A robot's turntable is driven by an open spur gear inside the hull, where loose cables could be drawn into the teeth. The rear half of that gear needs a cover. Datum: the gear's axis on the top face of the shelf below it.

- Gear: 111 mm over the tips, its teeth from 7 to 17 mm above the shelf. Above them a 54 mm boss rises and turns with the gear.
- A plate that also turns passes 22.5 mm above the shelf.
- The front half has a cover of its own, which ends at the axis.
- Two M4 threads in the shelf, 84 mm to each side and 9 mm behind the axis.
- Gear and plate are already in place when the cover goes on, so it must come in from behind.
- Two 16 mm pillars stand on the shelf, 100 mm to each side and 45 mm behind the axis. The cover must pass between them.
- No load but a cable leaning on it. 10 a year.

A half-round box with a lid and feet would need several welded pieces in sheet. In PA12 powder it prints in one, without a tool, and nylon does no harm if a tooth ever brushes it.

The inner radius is 58 mm, 2.5 mm outside the tips. The lid's underside is 18.5 mm above the shelf, 1.5 mm over the teeth. With a 2 mm lid the guard is 20.5 mm high and stays about 2 mm under the turning plate. The wall is 2.5 mm. A half-round opening of 28.5 mm radius clears the boss by 1.5 mm.

The guard stops 0.2 mm short of the axis, so that it cannot hold the front cover off its seat. Because it is only half a ring, it slides in round the boss from behind. Two feet, 3 mm thick, take the M4 screws in 4.5 mm holes. Over the feet the guard is 180 mm wide, and the pillars leave 184 mm between them, so it passes with 2 mm on each side.

The model, in FreeCAD:

```python
"""Rear gear guard."""

import FreeCAD as App
import Part
from FreeCAD import Vector


def both(points):
    """The points and their mirror images about x = 0."""
    return [(side * x, y) for side in (1, -1) for x, y in points]


PRINT_WALL = 2.5
CLEAR = {2: 2.4, 2.5: 2.9, 3: 3.4, 4: 4.5, 5: 5.5, 6: 6.6, 8: 9}
EAR_T = 3
SHELF_Z = 418
YAW_FACE = 10
YAW_GEAR_Z = 425
GEAR_BOSS = 54
GUARD_R, GUARD_ROOM, GUARD_LID = 58, 1.5, 2
GUARD_SCREWS = both([(84, 9)])

inside = YAW_GEAR_Z + YAW_FACE + GUARD_ROOM - SHELF_Z
guard = Part.makeCylinder(GUARD_R + PRINT_WALL, inside + GUARD_LID)
guard = guard.cut(Part.makeCylinder(GUARD_R, inside))

# Screw ears
x, y = GUARD_SCREWS[0]
ears = Part.makeBox(2 * x + 12, 4 * y, EAR_T, Vector(-x - 6, -2 * y, 0))
corners = [e for e in ears.Edges if e.BoundBox.ZLength > EAR_T / 2]
ears = ears.makeFillet(3, corners)
ears = ears.cut(Part.makeCylinder(GUARD_R + 0.5, 3 * EAR_T, Vector(0, 0, -EAR_T)))
for x, y in GUARD_SCREWS:
    ears = ears.cut(Part.makeCylinder(CLEAR[4] / 2, 3 * EAR_T, Vector(x, y, -EAR_T)))
guard = guard.fuse(ears).removeSplitter()

# Opening for the gear boss
guard = guard.cut(Part.makeCylinder(GEAR_BOSS / 2 + GUARD_ROOM, 3 * inside, Vector(0, 0, -inside)))

# Only the half behind y = 0.2 stays
half = Part.makeBox(4 * GUARD_R, 2 * GUARD_R, 3 * inside, Vector(-2 * GUARD_R, 0.2, -inside))
guard = guard.common(half).removeSplitter()

result = guard
Part.show(result)
```
